A steel shaft must turn a robot's upper arm, which is milled from aluminium. I need the piece that brings the torque across. Datum: the arm's outer face, depths into the arm.

The arm is 14.5 mm thick here, and its pocket can be cut to any shape within 60 mm diameter. The shaft has a square of 21.97 mm, with its corners turned to 30 mm diameter. The square reaches to a depth of 13.1; beyond it the shaft is round, 21.8 mm. Rated torque is 190 N m; a clutch limits it to 300.

The clutch's springs also push through this piece with 9.2 kN, along the shaft. They press on it at depth 14.5 through a ring of 22 x 32 mm, and it passes the force to a ring of 30.1 x 34 mm at depth 0. It must slide on the shaft as the clutch wears, yet have no play in the arm. 80 a year.

On the square, 300 N m reaches about 165 MPa near the corners, which would soon wear aluminium. So the square lives in a 42CrMo4 steel hub, and a larger, gentler shape takes the torque into the arm.

That shape is a 40 mm round with six lobes, 50 mm across. Even if only 3 mm of each lobe's height bears, over 13 mm of length, the aluminium sees 300,000 / (6 x 3 x 13 x 23.5) = 55 MPa. The lobes are 0.03 mm oversize on diameter for a press fit. Fillets of 3.3 mm between them let a 6 mm cutter mill the outline.

The hub is 14.5 mm long, so both rings bear on steel and the spring force bypasses the arm. The larger stress is at the outer ring, about 47 MPa. A flange of 53 x 1.5 mm stops the hub when it is pressed in. The 22 mm square is broached and leaves 0.03 mm for sliding.

CAD program (FreeCAD, mm):

```python
"""Shoulder hub. Z is the shaft's axis and points into the arm, whose outer face lies at z = 25.5."""

import math
import FreeCAD as App
import Part
from FreeCAD import Vector

PRESS = 0.03  # what a press fit adds to the diameter
CUTTER_R = 3.3
SQUARE = 22
HUB_START = 25.5
HUB_END = 40
DRIVE_HUB, HUB_LOBES, HUB_LOBE, DRIVE_HUB_FLANGE = 40, 6, 10, (53, 1.5)  # steel hub, pressed into the arm: its lobes bear about 35 MPa at the rated torque


def polar(r, angle):
    return Vector(r * math.cos(angle), r * math.sin(angle), 0)


def arc(start, middle, end):
    return Part.Arc(start, middle, end).toShape()


def lobes(grow=0):
    hub_r = DRIVE_HUB / 2 + grow
    lobe_r = HUB_LOBE / 2 + grow
    fillet_r = CUTTER_R - grow
    pitch = 2 * math.pi / HUB_LOBES

    # angle between the centres of a lobe and of its fillets, seen from the axis
    a, b, c = hub_r + fillet_r, DRIVE_HUB / 2, lobe_r + fillet_r
    turn = math.acos((a * a + b * b - c * c) / (2 * a * b))

    def corner(angle, side):
        """Fillet's end on the hub, its middle and its end on the lobe."""
        centre = polar(a, angle + side * turn)
        lobe = polar(b, angle)
        on_hub = polar(hub_r, angle + side * turn)
        on_lobe = lobe + (centre - lobe) * (lobe_r / c)
        inward = (on_hub - centre) + (on_lobe - centre)
        middle = centre + inward * (fillet_r / inward.Length)
        return on_hub, middle, on_lobe

    edges = []
    for i in range(HUB_LOBES):
        angle = i * pitch
        hub_1, middle_1, lobe_1 = corner(angle, -1)
        hub_2, middle_2, lobe_2 = corner(angle, 1)
        edges += [
            arc(hub_1, middle_1, lobe_1),
            arc(lobe_1, polar(b + lobe_r, angle), lobe_2),
            arc(lobe_2, middle_2, hub_2),
            arc(hub_2, polar(hub_r, angle + pitch / 2), polar(hub_r, angle + pitch - turn)),
        ]
    return Part.Face(Part.Wire(edges))


flange_d, flange_height = DRIVE_HUB_FLANGE
hub = Part.makeCylinder(flange_d / 2, flange_height, Vector(0, 0, HUB_START))
section = lobes(PRESS / 2).translated(Vector(0, 0, HUB_START))
hub = hub.fuse(section.extrude(Vector(0, 0, HUB_END - HUB_START))).removeSplitter()
hub = hub.cut(Part.makeBox(SQUARE, SQUARE, 2 * HUB_END, Vector(-SQUARE / 2, -SQUARE / 2, 0)))

result = hub
Part.show(result)
```
